- Sits inside a drone's sealed hull, under the roof. It anchors the rotor hub above and carries the electronics tray below.
- Datum: the flat ceiling under the hub's centre, y forward, z up, mm.
- Hub: M4 studs come 5.5 through the ceiling at (±36, ±35). One rotor can pull 81 N on a stud. No water may follow a thread.
- Cable cover: M2.5 screws come 3.5 through at (±9.5, −40), beside an 11 × 5 slot at (0, −40).
- Six grommets, 12.4 across, on a circle of radius 28.
- Tray: 2 thick, top face at z = −23.5, 1 kg loaded. It slides 7 forward into place and can be held at x = ±29, y = −45 and 105. M3 threads face forward on it at (±29, 183, −35), reached from the bow.
- Enters through an opening of 114 × 84.
- 100 a year.

Hands barely reach the roof, so the tray must hang before it is fastened. I give the frame four hooks with 2.4 mm jaws that open aft. The tray slides forward into them, and two screws through lugs at y = 183 stop it sliding back. Jaws of 2 mm would have no play on the 2 mm tray, and printed parts would jam there. The 0.4 mm of play lies above the tray, at hooks and lugs alike, so that the toes hold the tray's threads level with the lugs' holes.

The pad is 1.5 mm thick and is bedded on the ceiling in sealant. Its opening of 35 mm radius clears the grommets, which reach 34.2 mm. At each stud a boss 11 mm across and 10 mm deep holds a threaded insert in a blind hole, so water that follows the thread stops there. The cable cover's screws get smaller blind bosses. In holes as wide as the inserts, 5 and 3.5 mm, the knurls would have nothing to grip and the inserts could turn or pull out. So the holes are 4.6 and 3.2 mm wide, and the hot inserts melt their way in. Two rails and two cross bars tie the forward hooks and lugs to the pad.

Hooks, lugs and bosses in one piece would need a complicated mould, so at 100 a year I print it in PA12. It lies on its side, so that hooks and lugs are loaded along the layers. It is 83 mm wide and passes the opening.

CAD program (CadQuery, mm):

```python
"""Roof frame. Bedded under the deck in marine sealant, and located by the standoffs, whose studs end in its blind inserts as the slot cover's
screws do. The tray hangs on its hooks. The origin is on the ceiling under the hub."""

import cadquery as cq

SIDES = (1, -1)  # starboard, port


def pair(x, y):
    return [(x, y), (-x, y)]


def four(x, y):
    return [(x, y), (-x, y), (-x, -y), (x, -y)]


CLEAR = {2.5: 2.7, 3: 3.2, 4: 4.3}  # ISO 273 fine clearance holes
INSERT = {2.5: (3.5, 4), 3: (4, 4), 4: (5, 6)}  # heat-set inserts: outside, length
MELT_HOLE = {2.5: 3.2, 4: 4.6}  # narrower than the inserts, which melt their way in
INSERT_HOLE = {d: (hole / 2, INSERT[d][1] + 1.5) for d, hole in MELT_HOLE.items()}  # radius, depth
BOSS = {d: (outside / 2 + 0.75 * d, length + 4) for d, (outside, length) in INSERT.items()}  # radius and height round a blind insert
WALL = 2.5
DECK = 161
CEILING = DECK - WALL
STANDOFFS = four(36, 35)
FOOT_D = 4
SLOT_Y = -40
SLOT_SCREW_X = 9.5
SLOT = (11, 5)  # passes the cable's plug
BOND_T = 1.5
TRAY_Z = 133
TRAY_T = 2
TRAY_TOP = TRAY_Z + TRAY_T
HOOK_X, HOOK_Y, HOOK, HOOK_TOE, TRAY_SLIDE = 29, (-45, 105), 6, (6, 3), 7  # the tray is lifted, and slid forward on to four hooks
JAW_PLAY = 0.4  # above the tray, at hooks and lugs
LUG_Y, LUG, LOCK_Z = 183, (8, 4), 123.5  # two screws, driven from the bow, draw it against these lugs
FRAME_X, FRAME_RING_R = 41, 35
SLOT_BOLTS = pair(SLOT_SCREW_X, SLOT_Y)
LOCKS = pair(HOOK_X, LOCK_Z - CEILING)

over, under, (toe, toe_t) = TRAY_TOP + JAW_PLAY - CEILING, TRAY_Z - CEILING, HOOK_TOE
jaw = [(0, over), (-TRAY_SLIDE - 3, over), (-TRAY_SLIDE - 3, over + 1.5), (0, over + 10), (0, 0)]
hook = [(HOOK, 0), (HOOK, under - toe_t), (-toe, under - toe_t), (-toe, under - 1), (3 - toe, under), (0, under), *jaw]
lug = [(LUG[1], 0), (LUG[1], LOCK_Z - CEILING - 4), (0, LOCK_Z - CEILING - 4), *jaw]
aft, fore = HOOK_Y[0], LUG_Y + LUG[1]

rails = cq.Workplane("XY").pushPoints(pair(HOOK_X, fore / 2)).rect(LUG[0], fore).extrude(-BOND_T)
crossbars = (
    cq.Workplane("XY")
    .pushPoints([(0, HOOK_Y[1] + HOOK / 2), (0, fore - HOOK / 2)])
    .rect(2 * HOOK_X, HOOK)
    .extrude(-BOND_T)
)
frame = (
    cq.Workplane("XY")
    .center(0, (aft + FRAME_X) / 2)
    .rect(2 * FRAME_X, FRAME_X - aft)
    .extrude(-BOND_T)
    .edges("|Z")
    .fillet(6)
    .union(rails)
    .union(crossbars)
    .cut(cq.Workplane("XY").circle(FRAME_RING_R).extrude(-BOND_T))
)

for side in SIDES:
    for y in HOOK_Y:  # hooks, with a lead-in on the toe
        frame = frame.union(
            cq.Workplane("YZ", origin=(side * HOOK_X, y, 0)).polyline(hook).close().extrude(HOOK / 2, both=True)
        )
    frame = frame.union(  # lugs
        cq.Workplane("YZ", origin=(side * HOOK_X, LUG_Y, 0)).polyline(lug).close().extrude(LUG[0] / 2, both=True)
    )
frame = frame.cut(
    cq.Workplane("XZ", origin=(0, LUG_Y, 0)).pushPoints(LOCKS).circle(CLEAR[3] / 2).extrude(-LUG[1])
)

for spots, d in ((STANDOFFS, FOOT_D), (SLOT_BOLTS, 2.5)):
    boss_r, boss_h = BOSS[d]
    hole_r, hole_depth = INSERT_HOLE[d]
    frame = frame.union(cq.Workplane("XY").pushPoints(spots).circle(boss_r).extrude(-boss_h))
    frame = frame.cut(cq.Workplane("XY").pushPoints(spots).circle(hole_r).extrude(-hole_depth))

frame = frame.cut(cq.Workplane("XY").center(0, SLOT_Y).slot2D(*SLOT).extrude(-BOND_T))

result = frame
```
